- Carries water from a tap's column to its downward nozzle; period look.
- Datum: the column's axis, at the height of the tube's socket.
- Start: level, in an 18.1 mm socket from 6.5 to 11.5 mm in front of the axis, then through an 18.1 mm collar that ends at 30 mm.
- End: pointing straight down, 234 mm in front of the axis, its end face 19.5 mm below the datum, in a nozzle socket 17.1 mm wide and 5 mm deep. Both ends are brazed.
- An 8 mm soft pipe is drawn through afterwards; 8 l/min at 3 bar flows round it.
- A full pan hangs 63 N on the nozzle.
- Up to 80 °C and 6 bar; 20,000 a year.

The end lies only 19.5 mm below the start, and 5 mm of that must be straight for the nozzle. A single quarter bend would have 14.5 mm of radius, less than the tube's own diameter. So the tube first rises: level run, 30 degrees up on a 30 mm radius, then 120 degrees over and down on 38 mm. Both bends are round enough for the soft pipe to follow.

I use C260 brass, which is ductile, and bend it on a mandrel. A straight tail for the clamp is cut off afterwards.

The tube is 18 mm with a 1.5 mm wall. Where it leaves the collar the pan gives 63 x 204 / 296 = 43 MPa. Its 15 mm bore leaves 126 mm² round the pipe, ample for the flow.

Bending leaves the end slightly oval, so the last 5 mm is cut round to 17 mm, for an even brazing gap.

The model, in FreeCAD:

```python
"""Spout tube."""

from math import cos, radians, sin, tan
import FreeCAD as App
import Part
from FreeCAD import Vector

TUBE_D, TUBE_WALL, TUBE_START = 18, 1.5, 6.5
TUBE_END_D = 17  # cut round after bending, for the nozzle's socket
REACH, CROOK_ANGLE, KINK_R, CROOK_R, CROOK_RISE = 234, 30, 30, 38, 23.5
NOZZLE_DROP = 33.5  # from the datum down to the level that the nozzle's heights are measured from
NOZZLE_H = 19
NOZZLE_SOCKET = 5
CROOK_Z = CROOK_RISE - CROOK_R  # height of the crook's centre from the datum
TUBE_END = NOZZLE_H - NOZZLE_SOCKET - NOZZLE_DROP


def spout_corners():
    """Where the spout's straights meet, as (y, z) from the datum: the kink and the crook."""
    crook = CROOK_Z + CROOK_R * tan(radians(45 + CROOK_ANGLE / 2))
    return (crook / tan(radians(CROOK_ANGLE)) - REACH, 0), (-REACH, crook)


slope = radians(CROOK_ANGLE)
kink_y = spout_corners()[0][0]
kink_run = KINK_R * tan(slope / 2)  # from the kink's corner to the ends of its bend

start = Vector(0, -TUBE_START, 0)
kink_start = Vector(0, kink_y + kink_run, 0)
kink_mid = kink_start + Vector(0, -KINK_R * sin(slope / 2), KINK_R * (1 - cos(slope / 2)))
kink_end = Vector(0, kink_y - kink_run * cos(slope), kink_run * sin(slope))

crook_centre = Vector(0, -REACH + CROOK_R, CROOK_Z)
crook_mid_angle = radians(45 - CROOK_ANGLE / 2)  # from the vertical
crook_start = crook_centre + Vector(0, CROOK_R * sin(slope), CROOK_R * cos(slope))
crook_mid = crook_centre + Vector(0, -CROOK_R * sin(crook_mid_angle), CROOK_R * cos(crook_mid_angle))
crook_end = Vector(0, -REACH, CROOK_Z)
end = Vector(0, -REACH, TUBE_END)

path = Part.Wire([
    Part.LineSegment(start, kink_start).toShape(),
    Part.Arc(kink_start, kink_mid, kink_end).toShape(),
    Part.LineSegment(kink_end, crook_start).toShape(),
    Part.Arc(crook_start, crook_mid, crook_end).toShape(),
    Part.LineSegment(crook_end, end).toShape(),
])


def sweep_circle(radius):
    """Solid round bar along the spout's path."""
    profile = Part.Wire([Part.makeCircle(radius, start, Vector(0, -1, 0))])
    return path.makePipeShell([profile], True, False)


spout = sweep_circle(TUBE_D / 2).cut(sweep_circle(TUBE_D / 2 - TUBE_WALL))

socket = Part.makeCylinder(TUBE_D, NOZZLE_SOCKET, end).cut(
    Part.makeCylinder(TUBE_END_D / 2, NOZZLE_SOCKET, end)
)

result = spout.cut(socket)
Part.show(result)
```
